An encoder's circuit board must stand square to a motor's shaft and centred on it, at a fixed distance behind a turning glass disc. Design its support. Heights are from the seat on the motor's rear bracket.

The bracket has a 24 mm bore round the shaft and M3 threads through it on a 34 circle; choose three angles for them. The shaft is 14 across up to height 3.5. From 4 to 13 turns a hub, up to 26 across, with the disc, 42 across, between 11.5 and 12.5. The board's front must lie at 15.5. It is 58 across, with two 2 mm dowels opposite each other and three M2.5 screws between them, all on a 51 circle. Bearing grease must not reach the disc easily. The place runs at about 94 °C. Each motor has one, so 20,000 a year. The angle to the motor must repeat after repair.

A cup does this: a 3 mm floor on the bracket, a wall of about 2.5 mm round the disc, and the board as its lid. It is die-cast in A380.

A spigot of 23.96, 3 long, centres the cup in the bracket's bore. It is turned together with the seat and the shaft's passage; the rim is then faced to 15.5. That leaves 3 mm between disc and board. The passage is 14.6, only 0.3 a side round the shaft, which keeps most grease back.

The three M3 screws stand at 90°, 215° and 325°. These uneven angles let the base fit one way only. They don't repeat the encoder's angle exactly: the 3.4 mm holes leave the screws 0.2 mm a side, which at a radius of 17 lets the base turn 0.7° either way. The hub, too wide for the passage, must also come off the shaft before the base can. Taking off only the board and refitting the same one keeps the angle, as the dowels locate it; after any other repair, a new board included, the encoder's angle to the motor's poles must be measured and stored again. Five bosses grow out of the wall, clear of the disc: three are tapped M2.5, and two have 2 mm holes, 5 deep, for the dowels.

The part in FreeCAD (millimetres):

```python
"""Encoder base."""

import math
import FreeCAD as App
import Part
from FreeCAD import Vector

STOCK = 0.5  # on machined faces of die castings
DRAFT, CORE_DRAFT, CAST_R = 1, 2, 0.6
LEAD_IN = 0.5
SLIP = 0.04
PITCH = {2.5: 0.45, 3: 0.5, 4: 0.7, 5: 0.8}
CLEAR = {2.5: 2.9, 3: 3.4, 4: 4.5, 5: 5.5}
SEAT_BORE = 24
BASE_D, BASE_T, BASE_H, BASE_WALL, BASE_SPIGOT_L, BASE_BORE, BASE_PCD = 58, 3, 15.5, 2.5, 3, 14.6, 34
BOARD_PCD = 51
BOARD_BOSS_D = 6
BOARD_THREAD = 5.5
BOARD_SCREW_ANGLE = 30
BASE_ANGLES = (90, 215, 325)  # uneven, so that the base fits one way only
BOARD_DOWEL_D = 2
BOARD_DOWEL_IN = 4
ORIGIN, Z_AXIS = Vector(0, 0, 0), Vector(0, 0, 1)


def polar(radius, angle):
    return radius * math.cos(math.radians(angle)), radius * math.sin(math.radians(angle))


def circle_of(pcd, count, start=0):
    return [polar(pcd / 2, start + 360 * k / count) for k in range(count)]


def lean(depth, angle=CORE_DRAFT):
    return depth * math.tan(math.radians(angle))


BASE_SCREWS = [polar(BASE_PCD / 2, angle) for angle in BASE_ANGLES]
BOARD_SCREWS = circle_of(BOARD_PCD, 3, BOARD_SCREW_ANGLE)
BOARD_DOWELS = circle_of(BOARD_PCD, 2)


def blend(before, corner, after):
    """Start, middle and end of the arc that rounds a corner (x, z, radius)."""
    at, radius = Vector(corner[0], 0, corner[1]), corner[2]
    u, v = ((Vector(p[0], 0, p[1]) - at).normalize() for p in (before, after))
    half = u.getAngle(v) / 2
    leg = radius / math.tan(half)
    return [at + u * leg, at + (u + v).normalize() * (radius / math.sin(half) - radius), at + v * leg]


def section(*points):
    """Half a section through the z axis, from (radius, z) corners; a third number rounds that corner."""
    ends = [blend(points[k - 1], p, points[(k + 1) % len(points)]) if len(p) > 2 else [Vector(p[0], 0, p[1])]
            for k, p in enumerate(points)]
    edges = []
    for k, e in enumerate(ends):
        edges.append(Part.makeLine(ends[k - 1][-1], e[0]))
        if len(e) > 1:
            edges.append(Part.Arc(*e).toShape())
    return Part.Face(Part.Wire(edges))


def drill_depth(size, thread):
    return thread + 2 * PITCH[size]


def blind_hole(d, depth):
    profile = section((0, 0), (d / 2, 0), (d / 2, -depth), (0, -depth - 0.3 * d))
    return profile.revolve(ORIGIN, Z_AXIS, 360)


def tapped_hole(size, thread):
    hole = blind_hole(size - PITCH[size], drill_depth(size, thread))
    return hole.fuse(Part.makeCylinder(size / 2, thread, Vector(0, 0, -thread)))


def rounded_rectangle(length, width, radius, z, inset=0):
    x, y = length / 2 - radius, width / 2 - radius
    corners = [(x, y, 0), (-x, y, 90), (-x, -y, 180), (x, -y, 270)]
    arcs = [Part.makeCircle(radius - inset, Vector(cx, cy, z), Z_AXIS, a, a + 90) for cx, cy, a in corners]
    edges = []
    for k, arc in enumerate(arcs):
        edges += [Part.makeLine(arcs[k - 1].Vertexes[-1].Point, arc.Vertexes[0].Point), arc]
    return Part.Wire(edges)


def die_core(length, width, radius, mouth, floor, taper=CORE_DRAFT):
    """A rounded rectangle taken from z = mouth to z = floor, drafted toward the floor; here it shapes the bosses."""
    inset = lean(abs(floor - mouth), taper)
    return Part.makeLoft([rounded_rectangle(length, width, radius, mouth),
                          rounded_rectangle(length, width, radius, floor, inset)], True, True)


def base_turning():
    far, c, spigot, bore = BASE_D / 2 + 2, LEAD_IN, (SEAT_BORE - SLIP) / 2, BASE_BORE / 2
    front = [(far, 0), (spigot, 0), (spigot, c - BASE_SPIGOT_L), (spigot - c, -BASE_SPIGOT_L), (bore, -BASE_SPIGOT_L), (bore, BASE_H), (far, BASE_H)]
    return front + [(far, BASE_H + 2), (0, BASE_H + 2), (0, -BASE_SPIGOT_L - 2), (far, -BASE_SPIGOT_L - 2)]


def base_casting():
    face, nose, top = -STOCK, -BASE_SPIGOT_L - STOCK, BASE_H + STOCK
    rim, spigot, bore = BASE_D / 2, SEAT_BORE / 2 + STOCK, BASE_BORE / 2
    shell = section((bore - 0.7, nose), (spigot - 0.1, nose), (spigot + 0.1, face, 0.6), (rim, face), (rim - lean(top, DRAFT), top), (rim - BASE_WALL, top),
                    (rim - BASE_WALL - lean(top - BASE_T), BASE_T, 1), (bore - 0.3, BASE_T)).revolve(ORIGIN, Z_AXIS, 360)

    screw_boss = die_core(BOARD_BOSS_D, BOARD_BOSS_D + 1, 1.5, BASE_T - 1, top)
    screw_boss.translate(Vector(BOARD_PCD / 2 - 0.5, 0, 0))
    dowel_boss = die_core(BOARD_BOSS_D - 1, BOARD_BOSS_D, 1.5, BASE_T - 1, top)
    dowel_boss.translate(Vector(BOARD_PCD / 2, 0, 0))
    bosses = [screw_boss.rotated(ORIGIN, Z_AXIS, BOARD_SCREW_ANGLE + 120 * k) for k in range(3)]
    bosses += [dowel_boss.rotated(ORIGIN, Z_AXIS, 180 * k) for k in range(2)]
    casting = shell.multiFuse(bosses).removeSplitter()

    # the edges where the bosses meet the floor and the wall
    roots = []
    for edge in casting.Edges:
        middle = Part.Vertex(edge.valueAt((edge.FirstParameter + edge.LastParameter) / 2))
        if middle.distToShape(shell)[0] < 1e-3 and any(middle.distToShape(boss)[0] < 1e-3 for boss in bosses):
            roots.append(edge)
    return casting.makeFillet(CAST_R, roots)


base = base_casting()
base = base.cut(section(*base_turning()).revolve(ORIGIN, Z_AXIS, 360))

holes = [Part.makeCylinder(CLEAR[3] / 2, BASE_T + 2, Vector(x, y, -1)) for x, y in BASE_SCREWS]
holes += [tapped_hole(2.5, BOARD_THREAD).translated(Vector(x, y, BASE_H)) for x, y in BOARD_SCREWS]
holes += [blind_hole(BOARD_DOWEL_D, BOARD_DOWEL_IN + 1).translated(Vector(x, y, BASE_H)) for x, y in BOARD_DOWELS]
for hole in holes:
    base = base.cut(hole)

result = base.removeSplitter()
Part.show(result)
```
